We need the outer half of a toy-robot forearm; a matching half closes it at the plane through the elbow's axis and the forearm's own. Measure from the elbow's centre toward the hand. The arm link has a 7 mm round eye, 4.2 mm thick, with 4 mm trunnions reaching 5.6 mm to each side. Its neck widens by 7 degrees a side and swings up to 44.3 degrees into your half, where you stop it.

At the far end, 24.1 mm out, a claw turns endlessly on a 7 mm peg. The peg has a 12 mm head from 19.15 to 21.9 mm, then a 7 mm stub back to 16.75 mm. Rubber rings of 1.5 mm cord, to be squeezed to 1.15 mm, go on both trunnions and round the stub. The claw may be pulled by 70 N, along the arm or across it, 32.9 mm out. Small children handle it. 200,000 a year.

Because the seam holds both axes, link and claw can be laid into open half-bores and shut in, with no pins to fit. I use ABS, injection moulded, with a 1.6 mm wall and a rounded shape up to about 21 mm high.

The trunnions lie in 4.2 mm bores. Beside the link, recesses leave 1.15 mm for each ring. The notch for the link's neck has flanks at the neck's own angle, so on the stop they bear along it and not on a corner. A pull across the claw puts 70 N × 32.9 mm = 2.3 N m there, which is the load to test first.

The end wall is 2 mm thick with a 7.2 mm hole, so the claw's head can't follow a pull. A rib behind the head carries the 9.3 mm seat that squeezes the stub's ring.

A screw boss stands 5.7 mm from the elbow, near the stop's load, and a 2 mm peg at 14 mm lines up the other half.

The model, in CadQuery:

```python
"""Forearm outer."""

import math
import cadquery as cq

DRAFT, RIB_DRAFT = 1.0, 0.6
PILOT = 1.75
SCREW_HOLE = 2.4
BOSS_D = 4.3
ARM_GAP = 1.15
SWING_RANGE = (-10, 90)
LINK_T = 4.2
ELBOW = (12, -11.7)
EYE_D = 7
LINK_TAPER = 7
TRUNNION_D, TRUNNION_Z = 4, 5.6  # a friction ring is squeezed on each side of the link
FOREARM = [(-4.8, 3, 4), (-3.9, 4.8, 5.8), (-1.8, 6.6, 7.5), (1.2, 8, 8.8), (5.7, 8.9, 9.6), (11.7, 9.3, 10), (17.7, 9.35, 10), (21.7, 9, 9.6), (23.3, 8.4, 8.9), (24.1, 7.4, 7.8)]
FOREARM_T, FOREARM_SCREW, FOREARM_PANEL, ELBOW_CAP_D = 1.6, 5.7, (-0.8, 21, 6), 9
FOREARM_PEG = 14
FOREARM_PEG_D = 2
FOREARM_POST_D = 4
WRIST = FOREARM[-1][0]
WRIST_PEG_D = 7
WRIST_HEAD_T = 2.8
WRIST_WALL = 2
WRIST_STUB = 2.4
WRIST_BACK = WRIST_WALL + 0.15 + WRIST_HEAD_T
AXES = {"x": ("YZ", 1), "y": ("XZ", -1), "z": ("XY", 1)}


def tan(degrees):
    return math.tan(math.radians(degrees))


def slab(x0, x1, start, end, draft=DRAFT):
    """A block from x0 to x1, full size at y = start, drawn along y to end; its sides lean in by the draft."""
    lean = abs(end - start) * tan(draft)
    return (
        cq.Workplane("XY")
        .polyline([(x0, start), (x1, start), (x1 - lean, end), (x0 + lean, end)])
        .close()
        .extrude(15, both=True)
    )


def turned(profile, axis="z", at=(0, 0)):
    """A solid of revolution from corners (radius, place along the axis)."""
    plane, way = AXES[axis]
    solid = (
        cq.Workplane("XZ")
        .polyline([(r, way * h) for r, h in profile])
        .close()
        .revolve(360, (0, 0), (0, 1))
        .rotate((0, 0, 0), (0, 0, 1), 37)
        .translate((at[0], at[1], 0))
    )
    return cq.Workplane(obj=solid.val().moved(cq.Plane.named(plane).location))


def post(at, d, axis, start, end, draft=0.0):
    """A round post or hole of diameter d at start, which widens toward end by the draft."""
    return turned([(0, start), (d / 2, start), (d / 2 + abs(end - start) * tan(draft), end), (0, end)], axis, at)


def pilot(at, axis, mouth, floor):
    """The hole for a self-tapping screw, with its lead-in."""
    lead = mouth + math.copysign(0.4, floor - mouth)
    return turned([(0, mouth), (SCREW_HOLE / 2, mouth), (PILOT / 2, lead), (PILOT / 2 - abs(floor - lead) * tan(RIB_DRAFT), floor), (0, floor)], axis, at)


def wedge(half_angle, radius, length):
    """From a round end about the origin, it widens along -x by half_angle on each side."""
    apex = radius / math.sin(math.radians(half_angle))
    x, y = radius ** 2 / apex, radius * math.cos(math.radians(half_angle))
    return (
        cq.Workplane("XY")
        .moveTo(x, y)
        .lineTo(-length, (apex + length) * tan(half_angle))
        .lineTo(-length, -(apex + length) * tan(half_angle))
        .lineTo(x, -y)
        .threePointArc((radius, 0), (x, y))
        .close()
    )


LINK_ANGLE = math.degrees(math.atan2(ELBOW[1], ELBOW[0]))


def barrel(rows, grow=0.0, fullness=2.7):
    """A smooth solid along x through rows of (x, half width, half height), rounder than a box and fuller than an ellipse."""
    turns = [math.radians(90 + 18 * k) for k in range(20)]
    bulge = lambda value: math.copysign(abs(value) ** (2 / fullness), value)
    sections = []
    for x, y, z in rows:
        points = [((y + grow) * bulge(math.sin(t)), (z + grow) * bulge(math.cos(t))) for t in turns]
        sections.append(cq.Workplane("YZ", origin=(x, 0, 0)).spline(points, periodic=True, makeWire=True).val())
    return cq.Workplane(obj=cq.Solid.makeLoft(sections))


def elbow_notch():
    """The link swings in it, and its flanks are the elbow's stops."""
    low, high = SWING_RANGE
    fan = wedge((high - low) / 2 + LINK_TAPER, EYE_D / 2, 6).extrude(LINK_T / 2 + 0.15, both=True)
    return [
        fan.rotate((0, 0, 0), (0, 0, 1), LINK_ANGLE + 90 - (low + high) / 2),
        post((0, 0), EYE_D + 0.6, "z", -LINK_T / 2 - ARM_GAP, LINK_T / 2 + ARM_GAP),
    ]


def forearm_seats():
    back = WRIST - WRIST_BACK
    return [
        *elbow_notch(),
        post((0, 0), TRUNNION_D + 0.2, "z", -TRUNNION_Z - 0.2, TRUNNION_Z + 0.2),
        post((0, 0), WRIST_PEG_D + 0.2, "x", WRIST - 4, WRIST + 1),
        post((0, 0), WRIST_PEG_D + 2 * ARM_GAP, "x", back - WRIST_STUB - 0.2, back + 1),
    ]


def forearm_room(wall):
    return barrel(FOREARM[1:], -wall).intersect(slab(EYE_D / 2 + wall, WRIST - WRIST_WALL + FOREARM_T - wall, -1, 12))


def wrist_rib():
    """The wrist's friction ring is squeezed in it."""
    back = WRIST - WRIST_BACK
    return slab(back - WRIST_STUB - 1.6, back - 0.1, 12, -2, RIB_DRAFT)


def forearm_panels():
    start, end, half = FOREARM_PANEL
    outline = (
        cq.Workplane("XY")
        .polyline([(start, -half + 2), (end / 2, -half), (end, -half), (end, half), (end / 2, half), (start, half - 2)])
        .close()
        .extrude(15, both=True)
        .edges("|Z and <X").fillet(2)
        .edges("|Z and >X").fillet(3.5)
        .edges(cq.selectors.BoxSelector((end / 2 - 0.5, -half - 1, -1), (end / 2 + 0.5, half + 1, 1))).fillet(30)
    )
    return barrel(FOREARM, 0.35).intersect(outline)


def make_forearm_outer():
    """Along x from the elbow."""
    shell = barrel(FOREARM).union(forearm_panels())  # raised panels
    shell = shell.union(barrel(FOREARM, 0.3).intersect(post((0.3, 0), ELBOW_CAP_D, "y", 12, 2, 3)))
    shell = shell.intersect(slab(-10, WRIST - 0.01, 0, 15, RIB_DRAFT))

    room = (
        forearm_room(FOREARM_T)
        .cut(post((FOREARM_SCREW, 0), BOSS_D, "y", -2, 12, DRAFT))
        .cut(wrist_rib())
        .cut(post((FOREARM_PEG, 0), FOREARM_POST_D, "y", -2, 12, DRAFT))
    )
    shell = shell.cut(room)
    for seat in forearm_seats():
        shell = shell.cut(seat)

    shell = shell.cut(pilot((FOREARM_SCREW, 0), "y", 0, 7.2))
    peg = turned([(0, 0), (FOREARM_PEG_D / 2, 0), (FOREARM_PEG_D / 2, -2.2), (FOREARM_PEG_D / 2 - 0.3, -2.5), (0, -2.5)], "y", (FOREARM_PEG, 0))
    return shell.union(peg)


result = make_forearm_outer()
```
